A rangefinder's mirror has to follow a screw tip to a few thousandths of a millimetre, in both directions. The part between them swings on an upright 2.49 mm pin with 9 mm between its seat and its head. From the pin's axis (x right, y forward, mm) the tip pushes forward at x −15.5, y −0.8, at the infinity setting, and draws back by 0.46. There the mirror, 6 x 5 x 1 mm, faces forward and left at 45° with its coated centre at (−2.5, 3.4). A light path 2.5 mm wide runs leftward from it at y 2.9. A torsion spring of 0.5 mm wire, 3.9 mm across its coil, sits round the pin and must hook on, holding the part to the tip with 0.6 N; friction changes this by 0.14 N on reversing. The need is 10,000 a year.

Because friction changes the tip's force, any bending appears as lost motion, and stiffness sets the sheet. In 1 mm brass (C260), 4.4 mm wide, the leg bends by 0.012 mm/N between knee and tip, or 0.0016 mm on reversing. Half the thickness would give 0.013 mm.

One strip is folded in a progressive die. The driven leg reaches 17.5 mm from the pivot, 2 mm past the tip. Its front face lies 0.2 mm ahead of the pin's axis, well behind the light path. The other leg stands at 45° and carries the mirror on its front.

Two ears, 8.6 mm over their outsides, leave 0.4 mm of end play. Their 2.5 mm holes are reamed in line after folding, for 0.01 mm of play. A notch at mid-height in the mirror leg's end takes the spring's hook, so both ears are loaded alike. The lever is chemically blacked against stray light.

CAD program (CadQuery, mm):

```python
"""Mirror lever. As it stands at infinity, about its pivot: a driven leg, a mirror leg at 45 degrees, and two ears."""

from math import sqrt
import cadquery as cq

BASE = 42  # twice the eyepiece's distance from the middle
BEAM_Y = 8.1
GLASS_T = 1
DIAL_X = 7.9
TIP_Y = 4.4
ARM, PIVOT_Y = 15.5, 5.2
LEVER_T, LEVER_R, LEVER_W, LEVER_H, NOTCH_W, NOTCH_L = 1, 0.8, 4.4, 8.6, 0.8, 1.5  # stiff, so that the mirror follows both ways
KNEE_R = 1.2  # wider than the ears' bends, as it lies along the strip's grain
MIRROR_IN, MIRROR_AHEAD = 0.1, 0.5  # the mirror's middle from its window's axis and from the beam, clear of the knee
DRIVEN_LEG, MIRROR_LEG = 17.5, 5.2  # from the pivot
PIVOT_D = 2.5
PIVOT_X = DIAL_X + ARM
MIRROR_AT = (BASE / 2 - MIRROR_IN - PIVOT_X, BEAM_Y + MIRROR_AHEAD - PIVOT_Y)
LEG_OFF = (MIRROR_AT[1] - MIRROR_AT[0]) / sqrt(2) - GLASS_T
KNEE_Y = TIP_Y + LEVER_T - PIVOT_Y
KNEE_X = KNEE_Y - LEG_OFF * sqrt(2)

leg_end = ((MIRROR_LEG - LEG_OFF) / sqrt(2), (MIRROR_LEG + LEG_OFF) / sqrt(2))
under_knee = (KNEE_X + LEVER_T * (sqrt(2) - 1), KNEE_Y - LEVER_T)

# ears
bore = (
    cq.Workplane("XY")
    .box(2 * LEVER_W, LEVER_H - 2 * LEVER_T, LEVER_H - 2 * LEVER_T)
    .edges("|X")
    .fillet(LEVER_R)
)
outline = (
    cq.Workplane("XY")
    .moveTo(0, LEG_OFF)
    .slot2D(2 * LEG_OFF + LEVER_W, LEVER_W, 90)
    .moveTo(0, 0)
    .circle(PIVOT_D / 2)
    .extrude(LEVER_H, both=True)
)
ears = (
    cq.Workplane("XY")
    .box(LEVER_W, LEVER_H, LEVER_H)
    .edges("|X")
    .fillet(LEVER_R + LEVER_T)
    .cut(bore)
    .translate((0, LEG_OFF - LEVER_H / 2, 0))
    .intersect(outline)
    .rotate((0, 0, 0), (0, 0, 1), 45)
)

# legs
legs = (
    cq.Workplane("XY")
    .polyline([
        (-DRIVEN_LEG, KNEE_Y),
        (KNEE_X, KNEE_Y),
        leg_end,
        (leg_end[0] + LEVER_T / sqrt(2), leg_end[1] - LEVER_T / sqrt(2)),
        under_knee,
        (-DRIVEN_LEG, KNEE_Y - LEVER_T),
    ])
    .close()
    .extrude(LEVER_W / 2, both=True)
    .edges(cq.selectors.NearestToPointSelector((KNEE_X, KNEE_Y, 0)))
    .fillet(KNEE_R)
    .edges(cq.selectors.NearestToPointSelector((*under_knee, 0)))
    .fillet(KNEE_R + LEVER_T)
)

# notch for the spring's hook
notch = (
    cq.Workplane("XZ")
    .moveTo(MIRROR_LEG, 0)
    .slot2D(2 * NOTCH_L, NOTCH_W)
    .extrude(-LEG_OFF)
    .rotate((0, 0, 0), (0, 0, 1), 45)
)

result = ears.union(legs).cut(notch)
```
